An unmanned aircraft's wing is held to its fuselage by two M5 bolts near the trailing edge. The wing is hollow there, with 0.8 mm skins. We need the piece that takes each bolt's clamping force through the wing.

Datum: the bolt's vertical axis, at the outer face of the flat, level lower skin.
- Bolt washer, 15 mm across: seats 12.4 mm up, reached through a 16 mm hole in the upper skin.
- Lower steel washer, 12 mm outside, 6.4 bore: its top is 0.9 mm up.
- Lower skin's inner face: 0.8 mm up.
- Upper skin's inner face: falls from 17.0 mm up, 10.9 ahead of the axis, to 10.2 mm up, 15 behind it.
- Rear spar's back face: leans 2.2° from the bolt's axis, from 11.3 mm ahead at the lower skin to 10.7 mm at the upper.

The bolt is tightened to 1.5 N m, about 1,500 N. Dry weather, 0 to 35 °C. 200 a year.

The block holds a metal column between two washers, and is shaped to a tapering gap. Cutting that taper and a well at another angle from solid would take several set-ups, so I print it in PA12 powder, which needs no tool for 200 a year.

It is 24 mm wide and 26 mm long, starts 0.1 mm behind the spar and follows both skins with 0.12 mm left for glue. Its 10.2 mm hole takes a bonded aluminium 6061-T6 sleeve, 10 mm outside, 5.3 mm bore and 11.5 mm long. A 10.2 mm drill clears the hole if the print comes out tight.

The sleeve goes in from above, after the lower washer, and stands on it. Its top is then 0.9 + 11.5 = 12.4 mm up, where the bolt washer seats.

The bolt washer is level while the upper skin slopes, so a 16 mm well clears it where the block stands higher. The well's floor lies 0.5 mm below the washer: powder printing holds about ±0.3 mm, and the washer must bear on the sleeve alone.

Without the sleeve, the lower washer would press on the PA12 with 1,500 N on 81 mm², or 19 MPa, well under its yield of about 45 MPa.

That would cover only the tightening. The bolt pulls all the time and PA12 creeps: over some 1,000 hours its stiffness falls by about half, and the clamping force with it. So the sleeve carries the force, and the PA12 only holds it in place. The lower washer is the sleeve's tighter contact: 1,500 N on 46 mm² is 32 MPa, against a yield of about 240 MPa.

The model, in build123d:

```python
"""Bolt block. Holds the sleeve that carries a wing bolt's clamping force from its upper washer to the lower one.

Drawn in the wing's frame: origin on the leading edge, x aft along the chord, z square to it.
The brief's datum lies at x = 321.3, z = -2.6, and the bolt's axis leans 2.2 degrees forward from z.
"""

import math
from build123d import *

SKIN = 0.8
BOND = 0.12
LINING = SKIN + BOND
FIT = 0.1  # play of a bonded slot or hole, each side
WING_X, WING_Z, INCIDENCE = 688, 417, 2.2
CHORD, TIP_CHORD, TIP_SWEEP = 368, 246, 43
THICKNESS, CAMBER, CREST = 0.13, 0.035, 0.4  # of the chord
FLAT_FROM = 0.22  # the underside is flat and level from here aft
PANEL = 991
REAR_SPAR_X, REAR_SPAR_W = 302, 8
WING_BOLT_X = 1009
WING_BOLT_SEAT = 414.5
WING_BOLT_WELL = 16
WELL_DROP = 0.5  # from the washer to the well's floor, so that the washer bears on the sleeve alone
SLEEVE = (5.3, 10, 11.5)  # bore, diameter, length; aluminium, bonded in, and stands on the lower washer
ON_BASE = (Align.CENTER, Align.CENTER, Align.MIN)


def tan(a):
    return math.tan(math.radians(a))


def frame(origin, x=(1, 0, 0), z=(0, 0, 1)):
    return Location(Plane(origin=Vector(origin), x_dir=Vector(x), z_dir=Vector(z)))


def rib_at(y):
    return frame((0, y, 0), (1, 0, 0), (0, -1, 0))


def curve(points, ways=None):
    return Edge.make_spline([Vector(p) for p in points], ways, parameters=list(range(len(points))), scale=False)


def closed(*runs):
    """A wire through smooth runs of points, joined by straight lines; a run of one point is a corner."""
    edges = []
    for run, following in zip(runs, runs[1:] + runs[:1]):
        if len(run) > 1:
            edges.append(curve(run))
        if (Vector(run[-1]) - Vector(following[0])).length > 1e-6:
            edges.append(Edge.make_line(run[-1], following[0]))
    return Wire(edges)


def naca(s, thickness):
    return 5 * thickness * (0.2969 * math.sqrt(s) - 0.126 * s - 0.3516 * s**2 + 0.2843 * s**3 - 0.1036 * s**4)


def wing_foil(y=0):
    """The section at y from the root of an outer panel; the centre wing has that of the root."""
    chord, nose = CHORD + (TIP_CHORD - CHORD) * y / PANEL, TIP_SWEEP * y / PANEL

    def point(t, side):
        s = t * t
        if side > 0:
            camber = CAMBER * (1 - ((s - CREST) / (CREST if s < CREST else 1 - CREST)) ** 2)
            return nose + chord * s, chord * (camber + naca(s, THICKNESS)) + SKIN * s
        return nose + chord * s, -(chord * tan(INCIDENCE) * (1 - s) + SKIN) * math.sqrt(1 - max(1 - s / FLAT_FROM, 0) ** 3)

    return point


def inside(foil, t, side, inset):
    (x, z), (x1, z1) = foil(t, side), foil(t + 1e-5, side)
    step = math.hypot(x1 - x, z1 - z)
    return (x + side * inset * (z1 - z) / step, z - side * inset * (x1 - x) / step) if t else (x + inset, 0)


def foil_t(foil, x, side, inset):
    low, high = 0, 1
    for _ in range(30):
        low, high = ((low + high) / 2, high) if inside(foil, (low + high) / 2, side, inset)[0] < x else (low, (low + high) / 2)
    return low


def surface(foil, side, inset=0, to=None, count=24):
    """Points of one surface from the leading edge to x = to. Inside a skin it ends on the chord plane, one wall short of the trailing edge."""
    end = foil_t(foil, to, side, inset) if to else 1
    points = [inside(foil, end * k / count, side, inset) for k in range(count + 1)]
    return points[:-1] + [(foil(1, side)[0] - inset, 0)] if inset and not to else points


def foil_face(foil, inset, to):
    return Face(closed(surface(foil, 1, inset, to)[::-1], surface(foil, -1, inset, to)))


WING = Pos(WING_X, 0, WING_Z) * Rot(0, INCIDENCE, 0)


def cut_out(*shapes):
    for shape in shapes:
        add(shape, mode=Mode.SUBTRACT)


def box_at(x0, x1, y0, y1, radius=0):
    """A rectangle for a sketch, by its edges."""
    wire = Wire.make_polygon([(x0, y0), (x1, y0), (x1, y1), (x0, y1)])
    face = Face(wire)
    return face.fillet_2d(radius, face.vertices()) if radius else face


bolt, front = WING.inverse() * Pos(WING_BOLT_X, 0, WING_BOLT_SEAT - WELL_DROP), REAR_SPAR_X + REAR_SPAR_W + FIT
with BuildSketch() as side:
    add(foil_face(wing_foil(), LINING, front + 26))
    cut_out(box_at(-1, front, -50, 50))
with BuildPart() as block:
    extrude(rib_at(-12) * side.sketch, amount=24, dir=(0, 1, 0))
    with Locations(bolt):
        Cylinder(WING_BOLT_WELL / 2, 6, align=ON_BASE, mode=Mode.SUBTRACT)
        Hole(SLEEVE[1] / 2 + FIT, 20)

result = block.part
```
